Eight of these sleeves stand in a row at 22 mm pitch in a placing head, and each turns one tool with 0.03 N m while a 6 mm spline shaft slides through it; 800 are needed a year. From the underside of the lower bearing as datum, two 10 x 19 x 5 mm bearings and their spacer reach up 24 mm, with inner rings 12.9 mm across, and a toothed pulley of 10 mm bore stands on them, 16 mm high, with its set screw at 27.5 mm; a spring 9.5 mm across needs at least 8 mm of the top of that bore and presses down with 6.2 N. Below the datum the housing has a 17 mm hole, 1.5 mm deep, the sleeve must hold a spline nut 12 mm across and 21 mm long, and the tool's holder rises to 29 mm below the datum.

The nut is too large to pass the bearings, so it hangs beneath them in a cup. The cup is 16 mm across with a 12.04 mm bore, into which the nut is bonded. That leaves a wall of almost 2 mm, and 6 mm to the next sleeve. It ends 26 mm below the datum, 3 mm short of the raised holder.

A 12.5 mm neck, 2 mm long, passes the housing's hole and bears on the inner ring alone. Above it, a 9.99 mm journal carries both bearings and ends at 31 mm. So 7 mm of it stands in the pulley, with the set screw at the middle, and the upper 9 mm of the bore is the spring's pocket. The sleeve's end face is the spring's seat. A 6.5 mm bore clears the shaft by 0.25 mm a side.

The cup is turned and bored first. The sleeve is then held by it to turn the journal, so that both run true. Stainless 303 needs no coating on these fits.

The part in build123d (millimetres):

```python
"""Spline sleeve."""

import math
from functools import cache
from build123d import *

SLEEVE_D, SLEEVE_L, CUP_D, CUP_L, SPLINE_NUT = 9.99, 31, 16, 26, (12, 21)  # the sleeve ends in its pulley's hub; the bore above is the spring's pocket
SLEEVE = [(CUP_D, -CUP_L), (CUP_D, -2), (12.5, -2), (12.5, 0), (SLEEVE_D, 0), (SLEEVE_D, SLEEVE_L - 0.4), (SLEEVE_D - 0.8, SLEEVE_L)]
SLEEVE_BORE, CUP_BORE = 6.5, SPLINE_NUT[0] + 0.04
X, Y, Z = Vector(1, 0, 0), Vector(0, 1, 0), Vector(0, 0, 1)


def facing(point, way, x=None):
    """A place whose z points along way."""
    return Location(Plane(point, x_dir=x or (Y if way.X else X), z_dir=way))


ON = (Align.CENTER, Align.CENTER, Align.MIN)  # stands on z = 0
CUT = Mode.SUBTRACT


def outline(points, mode=Mode.ADD):
    """Sketches a polygon; a third number rounds that corner."""
    ends = []
    for a, b, c in zip(points[-1:] + points, points, points[1:] + points[:1]):
        corner = Vector(b[:2])
        if len(b) < 3:
            ends.append([corner])
            continue
        back, on = (Vector(a[:2]) - corner).normalized(), (Vector(c[:2]) - corner).normalized()
        half = math.acos(back.dot(on)) / 2
        ends.append([corner + back * (b[2] / math.tan(half)), corner + (back + on).normalized() * (b[2] / math.sin(half) - b[2]), corner + on * (b[2] / math.tan(half))])
    edges = []
    for here, after in zip(ends, ends[1:] + ends[:1]):
        if len(here) == 3:
            edges.append(Edge.make_three_point_arc(*here))
        if (after[0] - here[-1]).length > 1e-6:
            edges.append(Edge.make_line(here[-1], after[0]))
    face = Face(Wire(edges))
    add(face if face.normal_at().Z > 0 else -face, mode=mode)


def boss(points, way, d, length, mode=Mode.ADD):
    """Cylinders that start at points and run along way."""
    with Locations(*[facing(p, way) for p in points]):
        Cylinder(d / 2, length, align=ON, mode=mode)


def bore(points, way, d, depth, lead=0):
    """Flat-bottomed holes, with a lead-in chamfer if given."""
    boss(points, way, d, depth, CUT)
    if lead:
        with Locations(*[facing(p, way) for p in points]):
            Cone(d / 2 + lead, d / 2, lead, align=ON, mode=CUT)


def turned(profile, mode=Mode.ADD):
    """Revolves a profile of (diameter, z) about z."""
    with BuildSketch(Plane.XZ) as section:
        outline([(p[0] / 2, *p[1:]) for p in profile])
    revolve(section.sketch, Axis.Z, mode=mode)


@cache
def make_spline_sleeve():
    with BuildPart() as sleeve:
        turned([(SLEEVE_BORE, -CUP_L), *SLEEVE, (SLEEVE_BORE, SLEEVE_L)])
        bore([(0, 0, -CUP_L)], Z, CUP_BORE, SPLINE_NUT[1], lead=0.4)  # the spline nut is bonded in
    return sleeve.part


result = make_spline_sleeve()
```
